- Bay for a plug-in network module in a rack power unit. It guides the module's board into a socket and, with the module out, keeps a 12 mm finger from 240 V parts around it.
- Datum: x from the bay's middle, y from the unit's front face, z from its underside.
- Board: 145.8 wide, 1.6 thick, underside z 12.4, rear edge y 58. A tongue 16 wide at x 5.6 goes on to y 70.5.
- The board may arrive 3 mm too high or low.
- Socket face: y 61.5.
- A spring finger on the board earths the module on the bay's rear, near x -52, z 20.
- Floor top z 1, part of the earthed steel case and painted all over; countersunk M3 screws come up through it at x ±81.7, y 44.
- Above: z 40.9 as far as y 28, then 41.9. Left: a tab at x -74.5 up to y 2.8. Front: a wall up to y 1, with a window 146.3 wide for the module.
- Dry indoor air. 4,000 a year.

One strip of 1 mm galvanised steel, folded into a U, gives both side walls and the rear wall. Zinc needs no paint, so the board slides on bare metal and the spring finger presses on it too. Zinc alone doesn't earth the bay: with paint under the feet and in the sinks of the screws' heads, a loose live wire could put 240 V on walls that a finger reaches. So the case's designer is asked to mask the floor's top from paint under each foot, 14 x 22 mm around x ±80.9, y 44. That is at least 1 mm more than the foot's flat on every side, so the screws clamp zinc onto bare steel. The narrow rim that stays bare can stand dry indoor air. Until the floor is masked, the bay isn't earthed and mustn't go into a unit.

The guides are tabs bent in from the side walls, 36 mm long and 2.8 mm apart, which leaves the 1.6 mm board 1.2 mm of play. Ahead of them, two embossed ribs on each wall slope at 20 degrees and form a funnel that gathers a board held too high or low.

The rear wall has one slot for the tongue, 22 x 5 mm, too low for a finger. The walls leave 2 mm at the floor and less than that on top. Feet fold outward over the two screws, with threads in collars. Turret punch and brake make all of it at this volume.

CAD program (CadQuery, mm):

```python
"""Cradle. The module's bay: card guides behind funnels of two embossed ribs, and a wall against fingers.

Here x counts from the unit's middle, which puts the bay's middle at x -130.1.
"""

import math

import cadquery as cq

HEIGHT = 42.9
MID = HEIGHT / 2
SHEET = 1
BEND_R = 1
COLLAR = 1.1
DISPLAY_X = -97.5
MODULE_X = (-203, -57.2)
SEAM = 0.25
PCB_T = 1.6
CARD_Z = 12.4
TONGUE_X = -27
CRADLE_Y, CRADLE_Z, FOOT_Y, FOOT, FOOT_SCREW = (1.6, 59.5), (3, 40.3), (34, 54), 13, 8
GUIDE_Y, GUIDE_L, GUIDE_GAP, GUIDE_H, CARD_SLOT = 33, 36, 2.8, 2.5, (22, 5)
FUNNEL_Y, FUNNEL_UP, FUNNEL, RIB, RIB_R, RIB_H = 8.5, 4, 20, (7, 1.5), 0.7, 1.5
CRADLE_X = (MODULE_X[0] - SEAM - SHEET / 2, MODULE_X[1] + SEAM + SHEET / 2)
FEET = [(CRADLE_X[0] - FOOT_SCREW, sum(FOOT_Y) / 2), (CRADLE_X[1] + FOOT_SCREW, sum(FOOT_Y) / 2)]


def about(middle, size):
    return middle - size / 2, middle + size / 2


def slab(x, y, z):
    """A box between pairs of limits."""
    middle = (sum(x) / 2, sum(y) / 2, sum(z) / 2)
    return cq.Workplane(origin=middle).box(abs(x[1] - x[0]), abs(y[1] - y[0]), abs(z[1] - z[0]))


def rod(d, z, places):
    """Cylinders along z."""
    return cq.Workplane(origin=(0, 0, min(z))).pushPoints(places).circle(d / 2).extrude(abs(z[1] - z[0]))


SKIN = SHEET / 2


def emboss(sheet, length, plane):
    """A rib that rises along the plane's normal from a sheet's middle plane."""
    outline = cq.Sketch().rect(length + 2 * RIB_H, RIB[1] + 2 * RIB_H).vertices().fillet(RIB_R + RIB_H)
    rib = cq.Workplane(plane).workplane(offset=SKIN).placeSketch(outline).extrude(RIB_H, taper=45)
    hollow = cq.Workplane(plane).workplane(offset=-SKIN).placeSketch(outline).extrude(RIB_H, taper=45)
    return sheet.union(rib).cut(hollow)


def foot(x, out):
    """A bent foot that leaves the wall at x. It earths the bay only if the floor under it is masked from paint."""
    return (
        cq.Workplane("XZ", origin=(0, FOOT_Y[1], 0))
        .moveTo(x - out * SKIN, CRADLE_Z[0] + 1)
        .lineTo(x - out * SKIN, 2 * SHEET + BEND_R)
        .tangentArcPoint((x + out * (SKIN + BEND_R), SHEET), relative=False)
        .lineTo(x + out * FOOT, SHEET)
        .lineTo(x + out * FOOT, 2 * SHEET)
        .lineTo(x + out * (SKIN + BEND_R), 2 * SHEET)
        .tangentArcPoint((x + out * SKIN, 2 * SHEET + BEND_R), relative=False)
        .lineTo(x + out * SKIN, CRADLE_Z[0] + 1)
        .close()
        .extrude(FOOT_Y[1] - FOOT_Y[0])
    )


GUIDE_Z = CARD_Z + PCB_T / 2

outside = slab(
    (CRADLE_X[0] - SKIN, CRADLE_X[1] + SKIN), (CRADLE_Y[0], CRADLE_Y[1] + SKIN), CRADLE_Z
).edges("|Z and >Y").fillet(BEND_R + SHEET)
inside = slab(
    (CRADLE_X[0] + SKIN, CRADLE_X[1] - SKIN), (CRADLE_Y[0] - 1, CRADLE_Y[1] - SKIN), (CRADLE_Z[0] - 1, CRADLE_Z[1] + 1)
).edges("|Z and >Y").fillet(BEND_R)
cradle = outside.cut(inside)

for x, out in zip(CRADLE_X, (-1, 1)):
    cradle = cradle.union(foot(x, out))
    for s in (-1, 1):
        z = GUIDE_Z + s * (GUIDE_GAP / 2 + SKIN)
        cradle = cradle.cut(slab(about(x, SHEET), about(GUIDE_Y, GUIDE_L), (z, z + s * (GUIDE_H + SKIN))))
        cradle = cradle.union(
            slab((x + out * SKIN, x - out * (SKIN + GUIDE_H)), about(GUIDE_Y, GUIDE_L), about(z, SHEET))
        )
        tilt = math.radians(-s * FUNNEL)
        funnel = cq.Plane(
            origin=(x, FUNNEL_Y, GUIDE_Z + s * FUNNEL_UP),
            xDir=(0, math.cos(tilt), math.sin(tilt)),
            normal=(-out, 0, 0),
        )
        cradle = emboss(cradle, RIB[0], funnel)

cradle = (
    cradle
    .cut(slab(about(DISPLAY_X + TONGUE_X, CARD_SLOT[0]), about(CRADLE_Y[1], SHEET), about(GUIDE_Z, CARD_SLOT[1])))
    .union(rod(3 + SHEET, (SHEET, 2 * SHEET + COLLAR), FEET))
    .cut(rod(3, (0, MID), FEET))
)

result = cradle
```
